This is the body of a drone's two-eyed camera, which hangs by one flank from its pitch motor. Datum: where the pitch axis (x) and roll axis (y, toward the rear) cross; z is up.

- Pitch motor: face at x 21.5, 7.96 mm spigot on the axis, 1.4 mm pin at y 0, z 6.5, M1.6 threads at (y, z) (0, -6.5) and (±5.63, 3.25). Its screws go in from inside, and its wires pass through its centre.
- Thermal core, 21 x 21, centred at x -9.5; colour camera at x 12. Their backs lie at y 12.8, with M1.6 threads at (x, z) (-9.5, ±7) and (12, 0). The colour camera has one more toward the motor's flank, at y 10, z 10.5.
- A front plate, 46 x 35, closes it at y -12.8, from x -24.5 to 21.5.
- A brass trim bar inside the far flank, threaded M1.6 at z ±10.5, slides 1 mm either way from y -7.5.
- A zinc cap, stuck on the outside of the far flank, weighs against the motor. Its 16.5 mm spigot enters a hole on the pitch axis.

Stay within 23 mm of the pitch axis and 32 mm of the roll axis. All told 80 g; 16 N in a hard landing. 20,000 a year.

One flank carries the whole camera, and the two modules inside make heat. Die-cast aluminium A380 is stiff at thin walls and takes that heat to the air, so the housing is a cast box, open at the front, then painted.

The walls start at 1.2 mm and thicken inward by 1.5° of draft; the back is 1.4 mm. Outside, both flanks stay square to the pitch axis, since a drafted motor seat would tilt the camera. Slides in the die form them. Top and bottom lean by 1°, and a 1.2 mm chamfer at the back keeps the corners about 21.4 mm from the pitch axis.

Under the motor's screws the wall gains a pad of 0.6 mm, which makes it about 2.1 mm. An 8 mm hole centres the motor and lets its wires in.

The far flank has a 16.6 mm hole in line with the motor. The three screws reach 8.1 mm from the axis with their heads, so a driver gets at all of them. The zinc cap then closes the hole. Two slots, 3.8 mm long, let the trim bar slide.

CAD program (CadQuery, mm):

```python
"""Camera housing."""

import math
import cadquery as cq

DRAFT = 1
DIE_DRAFT = 1.5
M16_CLEAR = 1.8
GIMBAL_H = 8.5
GIMBAL_HOLES_R = 6.5
MOTOR_PILOT = 8
MOTOR_PIN = 1.5
LINK_A = 30
CAMERA_X, CAMERA_Y, CAMERA_HALF = (-24.5, LINK_A - GIMBAL_H), (-15.8, 14.2), 17.5  # from where the axes cross
FACE_T, CAMERA_WALL, CAMERA_R = 3, 1.2, 3.5
THERMAL_X = -9.5
COLOUR_X = 12
CAMERA_SIDE_SCREW = (10, 10.5)
CAMERA_BACK_SCREWS = [(THERMAL_X, 7), (THERMAL_X, -7), (COLOUR_X, 0)]  # x, z
ACCESS_D, PITCH_PAD = 16.6, 0.6
TRIM_Y = -7.5
TRIM_SCREWS_Z = (10.5, -10.5)
TRIM_SLIDE = 1


def slope(degrees):
    return math.tan(math.radians(degrees))


def polar(r, degrees):
    return r * math.cos(math.radians(degrees)), r * math.sin(math.radians(degrees))


def section(y, x0, x1, z0, z1, r=0):
    """A rectangle across the camera at y, for a workplane on XZ."""
    sketch = cq.Sketch().rect(x1 - x0, z1 - z0)
    if r:
        sketch = sketch.vertices().fillet(r)
    return sketch.moved(cq.Location(cq.Vector((x0 + x1) / 2, (z0 + z1) / 2, -y)))


GIMBAL_SCREWS = [polar(GIMBAL_HOLES_R, 120 * k - 90) for k in range(3)]
ROTOR_PIN = polar(GIMBAL_HOLES_R, 90)

CAMERA_MOUTH, CAMERA_BACK = CAMERA_Y[0] + FACE_T, CAMERA_Y[1] - CAMERA_WALL - 0.2


def camera_section(y, inset, lean):
    """Across the camera; the flanks stay square to the pitch axis, and lean inside only."""
    taper = (y - CAMERA_MOUTH) * slope(lean)
    side = inset + taper * bool(inset)
    half = CAMERA_HALF - inset - taper
    return section(y, CAMERA_X[0] + side, CAMERA_X[1] - side, -half, half, CAMERA_R - inset)


def camera_wall(y):
    """The thickness of a flank of the camera housing."""
    return CAMERA_WALL + (y - CAMERA_MOUTH) * slope(DIE_DRAFT)


def pad_section(y):
    more = (y - CAMERA_MOUTH) * slope(DIE_DRAFT)
    return section(y, CAMERA_X[1] - camera_wall(y) - PITCH_PAD, CAMERA_X[1] - 0.5, -8.4 - more, 5 + more)


def camera_casting():
    room = (
        cq.Workplane("XZ")
        .placeSketch(
            camera_section(CAMERA_MOUTH - 1, CAMERA_WALL, DIE_DRAFT),
            camera_section(CAMERA_BACK, CAMERA_WALL, DIE_DRAFT),
        )
        .loft(ruled=True)
    )
    # under the motor's screws
    pad = (
        cq.Workplane("XZ")
        .placeSketch(pad_section(CAMERA_MOUTH + 2), pad_section(CAMERA_BACK + 0.1))
        .loft(ruled=True)
    )
    # The way to the pitch motor's screws, and the slots of the trim weight's
    flank = cq.Workplane("YZ", origin=(CAMERA_X[0] - 1, 0, 0))
    access = flank.circle(ACCESS_D / 2).extrude(5)
    slots = (
        cq.Workplane("YZ", origin=(CAMERA_X[0] - 1, 0, 0))
        .pushPoints([(TRIM_Y, z) for z in TRIM_SCREWS_Z])
        .rect(2 * TRIM_SLIDE + M16_CLEAR, M16_CLEAR)
        .extrude(5)
        .edges("|X")
        .fillet(0.85)
    )
    return (
        cq.Workplane("XZ")
        .placeSketch(camera_section(CAMERA_MOUTH, 0, DRAFT), camera_section(CAMERA_Y[1], 0, DRAFT))
        .loft(ruled=True)
        .faces(">Y")
        .edges()
        .chamfer(1.2)
        .cut(room)
        .union(pad)
        .cut(access)
        .cut(slots)
    )


# the seat of the motor's face, and the side screw
side_holes = (
    cq.Workplane("YZ", origin=(CAMERA_X[1] - 4, 0, 0))
    .circle(MOTOR_PILOT / 2)
    .pushPoints([ROTOR_PIN])
    .circle(MOTOR_PIN / 2)
    .pushPoints([*GIMBAL_SCREWS, CAMERA_SIDE_SCREW])
    .circle(M16_CLEAR / 2)
    .extrude(5)
)

back_holes = (
    cq.Workplane("XZ", origin=(0, CAMERA_Y[1] + 1, 0))
    .pushPoints(CAMERA_BACK_SCREWS)
    .circle(M16_CLEAR / 2)
    .extrude(CAMERA_Y[1] - CAMERA_BACK + 2)
)

result = camera_casting().cut(side_holes).cut(back_holes)
```
